- Connects a sliding carriage beside the forearm to the padded core on which the palm lies, and also holds the forearm's shell.
- Datum: the carriage's inner face and its hand-side end; plus is towards the elbow.
- Carriage: 26 wide, 98 mm long. M3 screws come through it 9.5 mm each side of the middle, at 16 and 90 mm, and project 4.6 mm.
- Shell: 2 mm sheet from 8 to 114 mm, curved away from the carriage, with 4.5 mm holes on the middle line at 28 and 82 mm.
- Palm core: a round plastic body, at least 25 mm thick from −114 to −60 mm. Its axis lies 33 mm inwards and 24 mm sideways. It is to be held from inside.
- The hand presses with up to 80 N at −93 mm.
- Sweat and disinfectant. 300 a year.

The palm sits inwards and to the side of the carriage. Laser-cutting gives the sideways step in the flat, and two opposite bends give the inward one, so it is one piece of sheet. Stainless 304 stands sweat and cleaning without a coating.

The plate under the carriage is 26 mm wide and 5 mm thick, enough for M3 threads that use the screws' whole 4.6 mm and for two M4 threads for the shell. Towards the hand it widens to one side, with R6 corners on its outer edge, and runs into a tongue 20 mm wide. The inside corner between plate and tongue has R3. It lies less than 4 mm from the upper bend, where 80 N makes some 99 MPa even without a notch, so repeated pressing could start a crack in a sharp corner. The radius still ends short of the bend.

The tongue steps inwards by about 27 mm. The bends, R5 inside, end just before the shell begins, so the shell lies on flat metal. From there the tongue reaches to −110 mm and enters the core over 50 mm.

At the upper bend 80 N has a lever of about 99 mm. On 20 x 5 mm that makes some 95 MPa, under half the yield strength. Its end has R6 corners.

The part in FreeCAD (millimetres):

```python
"""Hand stay. The carriage's inner face is at x = 54.8 and its hand-side end at z = 206; inwards is -x, towards the elbow +z, and the palm core lies sideways at +y."""

import math
import FreeCAD as App
import Part
from FreeCAD import Vector

ROD_X = 59
SLIDER_W = 26
SLIDER_FLOOR = 4
SLIDER_PLAY = 0.2
SLIDER_Z = 206
SLIDER_L = 98
SLIDER_SCREWS = (19, 74)
SLIDER_X = ROD_X - SLIDER_PLAY - SLIDER_FLOOR
STAY_T, STAY_W, STAY_X, STAY_JOGGLE, STAY_TIP = 5, 20, 23, (193, 208), 96
SHELL_SCREWS = (234, 288)
CUSHION_AT = (22, 24)


def grid(across, along):
    return [(a * across / 2, b * along / 2) for a in (-1, 1) for b in (-1, 1)]


def drilled(d, depth, y, z):
    return Part.makeCylinder(d / 2, depth, Vector(SLIDER_X, y, z), Vector(-1, 0, 0))


def prism(points, along):
    return Part.Face(Part.makePolygon(points + points[:1])).extrude(along)


def edges_at(shape, *points):
    """The edges whose middles are at the points."""
    return [e for e in shape.Edges if any(e.CenterOfMass.distanceToPoint(p) < 0.01 for p in points)]


SLIDER_HOLES = [(y, SLIDER_Z + SLIDER_L / 2 + 4 + z) for y, z in grid(*SLIDER_SCREWS)]

back, front, low = SLIDER_X - STAY_T / 2, STAY_X + STAY_T / 2, SLIDER_Z + SLIDER_L
near, far, root = CUSHION_AT[1] - STAY_W / 2, CUSHION_AT[1] + STAY_W / 2, STAY_JOGGLE[1] + 8

# bent strip: sharp corners first, then the bends with inside radius STAY_T
turn = math.atan2(back - front, STAY_JOGGLE[1] - STAY_JOGGLE[0])
miter = STAY_T / 2 * math.tan(turn / 2)
section = [
    Vector(back + STAY_T / 2, near, root),
    Vector(back + STAY_T / 2, near, STAY_JOGGLE[1] - miter),
    Vector(front + STAY_T / 2, near, STAY_JOGGLE[0] - miter),
    Vector(front + STAY_T / 2, near, STAY_TIP),
    Vector(front - STAY_T / 2, near, STAY_TIP),
    Vector(front - STAY_T / 2, near, STAY_JOGGLE[0] + miter),
    Vector(back - STAY_T / 2, near, STAY_JOGGLE[1] + miter),
    Vector(back - STAY_T / 2, near, root),
]
strip = prism(section, Vector(0, STAY_W, 0))
half = Vector(0, STAY_W / 2, 0)
strip = strip.makeFillet(STAY_T, edges_at(strip, section[2] + half, section[6] + half))
strip = strip.makeFillet(2 * STAY_T, edges_at(strip, section[1] + half, section[5] + half))
strip = strip.makeFillet(6, edges_at(strip, Vector(front, near, STAY_TIP), Vector(front, far, STAY_TIP)))

outline = [(-SLIDER_W / 2, root), (far, root), (far, root + 12), (SLIDER_W / 2, root + 32), (SLIDER_W / 2, low), (-SLIDER_W / 2, low)]
plate = prism([Vector(SLIDER_X, y, z) for y, z in outline], Vector(-STAY_T, 0, 0))
plate = plate.makeFillet(6, edges_at(plate, Vector(back, far, root + 12), Vector(back, SLIDER_W / 2, root + 32)))

stay = strip.fuse(plate).removeSplitter()
stay = stay.makeFillet(3, edges_at(stay, Vector(back, near, root)))  # the inside corner; ends short of the bend

holes = [drilled(3, STAY_T, y, z) for y, z in SLIDER_HOLES]  # M3
holes += [drilled(4, STAY_T, 0, z) for z in SHELL_SCREWS]  # M4
stay = stay.cut(holes)

result = stay
Part.show(result)
```
